An operator behind a humanoid robot needs its controls within easy reach: an emergency stop, a start button, a main switch and a charging socket. They need round holes of 22.3, 12.3, 12.3 and 20.3 mm, in that order at x = −42, −11, 14 and 44 on a panel parallel to the robot's back, in sheet of up to 5 mm; their bodies reach 30 mm behind the panel's face, and their cables need at least 70 mm more to bend towards the boards. The flat back plate, at z = 0, offers M3 threads at x = ±81, y = ±12; behind the panel it is open between x = ±58, and the cables go through there to the boards. Allow for a hand that hits the stop with 100 N, in a dry hall; two are needed a year.

A panel that stands off a flat back can be one folded strip, so I make a hat section from 3 mm 5052-H32. The alloy folds well, and laser and press brake need no tool of their own for two pieces.

The strip is 60 mm high. Its panel stands 110 mm off the back, which leaves 80 mm behind the bodies of the controls. The walls are 140 mm apart outside, and the feet reach to x = ±88, round the four screws. The inside radius of all bends is 3 mm.

At the stop button's hole the panel is down to 37.7 mm of width. A blow of 100 N there, with the panel taken as simply supported on its walls, gives 2.1 N m and about 38 MPa, well within this alloy.

Each wall has a window of 74 × 36 mm, through which nuts can be reached; the cables run forward through the opening in the back plate. The holes are cut in the flat, before folding.

The model, in CadQuery:

```python
"""Back frame. A hat section; z = 0 lies on the chest's back."""

import cadquery as cq

CLEAR = {3: 3.4, 4: 4.5, 5: 5.5}
CORNER = 5                      # inside corners of pockets
FRAME_HALF = 70
FRAME_DEPTH = 110
FRAME_HEIGHT = 60
FRAME_FOOT = 18
FRAME_SHEET = 3
FRAME_SCREWS = [(x, y) for x in (-81, 81) for y in (-12, 12)]
STOP_AT = -42
STOP_D = 22.3
TETHER_AT = 44
TETHER_D = 20.3
SWITCH_AT, START_AT, SWITCH_D = 14, -11, 12.3

PANEL = {"Stop button": (STOP_AT, STOP_D), "Start button": (START_AT, SWITCH_D), "Main switch": (SWITCH_AT, SWITCH_D), "Tether socket": (TETHER_AT, TETHER_D)}
FRAME_WINDOW = (18, FRAME_DEPTH - 18, FRAME_HEIGHT / 2 - 12)

# Half of the bent sheet, inside bend radius equal to its thickness
frame = (
    cq.Workplane("XZ")
    .moveTo(0, FRAME_DEPTH)
    .lineTo(FRAME_HALF - 2 * FRAME_SHEET, FRAME_DEPTH)
    .tangentArcPoint((FRAME_HALF, FRAME_DEPTH - 2 * FRAME_SHEET), relative=False)
    .lineTo(FRAME_HALF, 2 * FRAME_SHEET)
    .tangentArcPoint((FRAME_HALF + FRAME_SHEET, FRAME_SHEET), relative=False)
    .lineTo(FRAME_HALF + FRAME_FOOT, FRAME_SHEET)
    .lineTo(FRAME_HALF + FRAME_FOOT, 0)
    .lineTo(FRAME_HALF + FRAME_SHEET, 0)
    .tangentArcPoint((FRAME_HALF - FRAME_SHEET, 2 * FRAME_SHEET), relative=False)
    .lineTo(FRAME_HALF - FRAME_SHEET, FRAME_DEPTH - 2 * FRAME_SHEET)
    .tangentArcPoint((FRAME_HALF - 2 * FRAME_SHEET, FRAME_DEPTH - FRAME_SHEET), relative=False)
    .lineTo(0, FRAME_DEPTH - FRAME_SHEET)
    .close()
    .extrude(FRAME_HEIGHT / 2, both=True)
    .mirror("YZ", union=True)
)

# Screw holes in the feet
frame = frame.cut(
    cq.Workplane("XY").pushPoints(FRAME_SCREWS).circle(CLEAR[3] / 2).extrude(FRAME_SHEET)
)

# Panel holes
for x, d in PANEL.values():
    frame = frame.cut(
        cq.Workplane("XY", origin=(x, 0, FRAME_DEPTH)).circle(d / 2).extrude(-FRAME_SHEET)
    )

# Windows through both side walls
window = (
    cq.Workplane("XY", origin=(0, 0, (FRAME_WINDOW[0] + FRAME_WINDOW[1]) / 2))
    .box(2 * FRAME_HALF, 2 * FRAME_WINDOW[2], FRAME_WINDOW[1] - FRAME_WINDOW[0])
    .edges("|X")
    .fillet(CORNER)
)

result = frame.cut(window)
```
